A filter-glass pane forms the top of a UV table, and something must hold it up from below. The pane is 276 x 226 x 4 mm and weighs 0.71 kg. It is bedded in silicone in a frame. Datum: the pane's centre.

- The clear view must stay 260 x 210 mm.
- Eight tapped M3 bushes, 5 mm across, hang from the frame and end in one plane, 3 mm under the glass. They sit at x = ±146, y = 0, and at x = 0 and ±110, y = ±121.
- Silicone fills the 3 mm between glass and support.
- A gloved hand may press on the glass with 20 N, anywhere.
- Below the bushes' ends 9 mm are free, screw heads included. Sideways there is room for 310 x 277 mm.
- The underside sees 312 nm light and up to 60 °C for years.

The yearly quantity is 300.

The support is a flat ring that bears on the bushes' ends, so the bushes set the silicone's thickness and the screws can't squeeze the glass. I cut it by laser from 2 mm DC01 and powder-coat it. Steel doesn't creep at 60 °C under years of UV, as a plastic ring might.

The opening is 260 x 210 mm, so the ring laps the glass by 8 mm on every side. Outside it measures 302 x 252 mm, which leaves 5 mm from the screw centres to the edge. Eight 3.4 mm holes match the bushes.

The longest span between screws runs from the middle of a short side to the next corner, about 126 mm. Glass and hand together weigh 27 N. If all of that pressed at mid-span, the 21 mm rim would see 27 x 126/4 over 14 mm³, about 60 MPa. That is well below yield, so the ring needs no folded edge and takes little of the 9 mm.

The model, in build123d:

```python
"""Window retainer, drawn upside down: x and y start at the pane's centre, z = 0 is the face on the bushes' ends, and z points down in the table."""

from build123d import *

DEPTH = 380
THICK = 2
MID = DEPTH / 2
LENS_Y = MID
OPENING_CORNER = 3
CLEAR_M3 = 3.4
TABLE_H = 104
TABLE_Z = 42
WINDOW = (260, 210)
GLASS_LAP = 8
GLASS_T = 4
PANE, PANE_CORNER = (WINDOW[0] + 2 * GLASS_LAP, WINDOW[1] + 2 * GLASS_LAP), 5
SEAL_BED = 3
WELD_BUSH_OFF = 8
WELD_BUSH_PITCH = 110
RETAINER_RIM = 21
UP = (0, 0, 1)
DOWN = (0, 0, -1)
RIGHT = (1, 0, 0)
FRONT = (0, 1, 0)
BOTH = (1, -1)
CUT = Mode.SUBTRACT


def at(x, y, z, normal=UP, along=None):
    """A place whose z axis is normal and whose x axis is along."""
    return Plane((x, y, z), x_dir=along or (FRONT if normal[0] else RIGHT), z_dir=normal).location


GLASS_Z = TABLE_Z + TABLE_H
RETAINER = at(0, LENS_Y, GLASS_Z - GLASS_T - SEAL_BED, DOWN)
RETAINER_SEATS = [RETAINER * Pos(s * x, s * y, THICK) for s in BOTH
                  for x, y in [(PANE[0] / 2 + WELD_BUSH_OFF, 0)] + [(k * WELD_BUSH_PITCH, PANE[1] / 2 + WELD_BUSH_OFF) for k in (-1, 0, 1)]]


def holes(home, places, d, reach=6):
    """Round holes through the piece that stands at home."""
    with Locations(*[home.inverse() * place for place in places]):
        Cylinder(d / 2, 2 * reach, mode=CUT)


with BuildPart() as retainer:
    with BuildSketch():
        RectangleRounded(WINDOW[0] + 2 * RETAINER_RIM, WINDOW[1] + 2 * RETAINER_RIM, PANE_CORNER)
        RectangleRounded(*WINDOW, OPENING_CORNER, mode=CUT)
    extrude(amount=THICK)
    holes(RETAINER, RETAINER_SEATS, CLEAR_M3)

result = retainer.part
```
